At the end of a robot's forearm, the wrist servo lies in a seat that is open on top. This piece closes it. Datum: elbow axis at y = z = 0, y along the forearm, x to the right.

The seat is 46 wide and 24 high, centred on z 0, with 2 mm bevels at its corners. It runs from a shoulder at y 90 to y 117.7; the shoulder is 51.4 wide. Its floor has eight 4 mm diamond vents, in rows of four at y 99.4 and 109.6, at x ±4.2 and ±12.6. The servo's case starts at y 99.8 and rises to z 17.55; it is 31.8 across, with covers 14 wide round z 5.2 out to x 17.3 and −17.7. Its upper M2 screws are at z 15.45, y 105.9 on the right and 102.2 on the left. Two lower ones, at z −5.05 and the same y, bear in the seat; they too are driven from the sides once the servo is in, so their heads and the driver need a way through.

Plugs go into its left side at y 120.6, and their lead runs back along the left. The wrist turns just beyond y 117.7. Folded, the upper arm's face lies at z −16. The servo's torque peaks at 2.9 N m and lifts its tail; its case reaches 70 °C. Make 1,000 a year.

A closed band round seat and servo does the job: it slides on from the front to the shoulder, before the servo goes in. It has 0.1 a side on the seat.

The servo is held over 18 mm of its length, so at 2.9 N m its tail pushes up with at least 2.9 / 0.018 = 160 N. The top wall takes that push and is nearly 4 mm thick; the sides, which are only pulled, are 2.6. The two upper screws bear in the band itself and tie it to the servo.

It ends level with the seat at y 117.7, and its rim is cut back by 1.2 on the left, beside the plugs. Eight diamond vents above and eight below let heat out. A small clip on the left holds the lead.

It is printed standing on its rear end, so the layers run round the servo and the pull runs along them. PETG is chosen for the 70 °C.

CAD program (CadQuery, mm):

```python
"""Wrist motor holder."""

import math
import cadquery as cq

WRIST_Y, WRIST_Z = 134.9, 5.2
SERVO_TAIL = 35.1
SERVO_W = 24.7
SERVO_LAND = 15.9
RIDGE_W, RIDGE_FRONT, RIDGE_BACK = 14, 17.3, 17.7  # raised covers on both faces
SERVO_HOLE_Y = 10.25
SERVO_HOLE_FRONT = -29
SERVO_HOLE_BACK = -32.7
FIT, SLIDE = 0.1, 0.3  # a side: a push fit round a servo or under a sleeve; room for what must not touch
LEAD_IN = 0.6
M2_CLEAR = 2.3
M2_BORE = 4.3
M2_GRIP = 1.8
THROUGH = 80  # a cut that goes right through
CLIP_W, CLIP_H, CLIP_ROOM, CLIP_MOUTH, CLIP_R = 11.6, 3.7, (5.4, 2.1), 1.5, 1.2
VENT, VENT_PITCH = 4, (8.4, 10.2)  # diamond vents round the servos
PLUG_NOTCH = (20.5, 1.2)  # in a sleeve's rim, beside the servo's plugs
ARM_HALF = 12  # half the depth of upper arm and forearm
FORE_X = 25.7
FORE_NECK, FORE_END, FORE_CHEEK_X, CHEEK_EDGE = 90, 117.7, 23, 2
FORE_VENTS_Y = 104.5
BAND_BOTTOM, BAND_TOP, BAND_CORNER, BAND_R, BAND_CLIP = -14.8, 21.5, (4, 9), 4, (109, -1.3)
SHORT_CLIP_L = 7

POCKET_HALF, POCKET_END, POCKET_LAND = SERVO_W / 2 + FIT, SERVO_TAIL + FIT, SERVO_LAND + FIT
BAND_CLIP_AT = cq.Plane(origin=(-FORE_X, *BAND_CLIP), xDir=(0, 1, 0), normal=(-1, 0, 0))


def both_sides(points):
    """The right half of an outline, and its mirror image."""
    return points + [(-x, y) for x, y in reversed(points)]


def pocket_section(flare=0.0):
    """A servo's pocket seen from its mouth, with grooves for the ridges."""
    half, land, groove = POCKET_HALF + flare, POCKET_LAND + flare, RIDGE_W / 2 + SLIDE + flare
    return both_sides([(groove, -RIDGE_BACK - SLIDE - flare), (groove, -land), (half, -land), (half, land), (groove, land), (groove, RIDGE_FRONT + SLIDE + flare)])


def servo_pocket(mouth, floor):
    """The room for a servo that slides along y, from a mouth with a lead-in all round to a floor."""
    throat = mouth - LEAD_IN
    pocket = cq.Workplane("ZX", origin=(0, floor, WRIST_Z)).polyline(pocket_section()).close().extrude(throat - floor)
    lead_in = (
        cq.Workplane("ZX", origin=(0, throat, WRIST_Z))
        .polyline(pocket_section()).close()
        .workplane(offset=LEAD_IN)
        .polyline(pocket_section(LEAD_IN)).close()
        .loft(ruled=True)
    )
    return pocket.union(lead_in)


def plug_notch(rim_at):
    """A sleeve's rim is cut back on the side of the servo's plugs."""
    wide, deep = PLUG_NOTCH
    return (
        cq.Workplane("YZ", origin=(-POCKET_LAND, rim_at, WRIST_Z))
        .polyline([(-deep, wide / 2 - deep), (0, wide / 2), (0, -wide / 2), (-deep, deep - wide / 2)])
        .close()
        .extrude(POCKET_LAND - THROUGH)
    )


def servo_screw_hole(face, side, reach=12):
    """Clearance hole and teardrop counterbore for a screw into the servo's case."""
    y = WRIST_Y + (SERVO_HOLE_FRONT if face > 0 else SERVO_HOLE_BACK)
    z = WRIST_Z + side * SERVO_HOLE_Y
    r = M2_BORE / 2
    a = r / math.sqrt(2)
    hole = (
        cq.Workplane("YZ", origin=(face * (SERVO_LAND - FIT), y, z))
        .circle(M2_CLEAR / 2)
        .extrude(face * (M2_GRIP + FIT))
    )
    bore = (
        cq.Workplane("YZ", origin=(face * (SERVO_LAND + M2_GRIP), y, z))
        .moveTo(a, a)
        .threePointArc((-r, 0), (a, -a))
        .lineTo(2 * a, 0)
        .close()
        .extrude(face * reach)
    )
    return hole.union(bore)


def cable_clip(length):
    """Two hooks with rounded ends on the face z = 0, under which a lead runs along x."""
    room, high = CLIP_ROOM
    hook = [(CLIP_W / 2, -1), (CLIP_W / 2, CLIP_H - 2), (CLIP_W / 2 - 2, CLIP_H), (CLIP_MOUTH / 2, CLIP_H), (CLIP_MOUTH / 2, high), (room / 2, high), (room / 2, -1)]
    hooks = cq.Workplane("YZ").polyline(hook).close().extrude(length / 2, both=True).mirror("XZ", union=True)
    rounded = (
        cq.Workplane("XY", origin=(0, 0, -1))
        .box(length, CLIP_W, CLIP_H + 1, centered=(True, True, False))
        .edges("|Y and >Z")
        .fillet(CLIP_R)
    )
    return hooks.intersect(rounded)


def cheek_outline(play=0.0):
    """Section of the forearm's end, inside the sleeve."""
    x, z = FORE_CHEEK_X + play, ARM_HALF + play
    return both_sides([(x - CHEEK_EDGE, -z), (x, CHEEK_EDGE - z), (x, z - CHEEK_EDGE), (x - CHEEK_EDGE, z)])


side = [(FORE_X, BAND_BOTTOM), (FORE_X, BAND_TOP - BAND_CORNER[1]), (FORE_X - BAND_CORNER[0], BAND_TOP)]
depth = FORE_END - FORE_NECK
end_plane = cq.Workplane("XZ", origin=(0, FORE_END, 0))

sleeve = (
    end_plane.polyline(both_sides(side)).close().extrude(depth)
    .edges("|Y").fillet(BAND_R)
    .faces("|Y").edges().chamfer(LEAD_IN)
)
sleeve = sleeve.cut(end_plane.polyline(cheek_outline(FIT)).close().extrude(depth))
sleeve = sleeve.cut(
    cq.Workplane("XY", origin=(0, FORE_NECK, ARM_HALF))
    .box(2 * POCKET_LAND, depth, WRIST_Z + POCKET_HALF - ARM_HALF, centered=(True, False, False))
)
sleeve = sleeve.cut(servo_pocket(FORE_END, WRIST_Y - POCKET_END))
sleeve = sleeve.cut(plug_notch(FORE_END))

clip = cable_clip(SHORT_CLIP_L).val().moved(cq.Location(BAND_CLIP_AT))
sleeve = sleeve.union(cq.Workplane(obj=clip))

for face in (1, -1):
    for row in (-1, 1):
        sleeve = sleeve.cut(servo_screw_hole(face, row))

# Rows of four diamond vents
sleeve = sleeve.cut(
    cq.Workplane("XY", origin=(0, FORE_VENTS_Y, BAND_BOTTOM))
    .rarray(*VENT_PITCH, 4, 2)
    .polygon(4, VENT)
    .extrude(BAND_TOP - BAND_BOTTOM)
)

result = sleeve
```
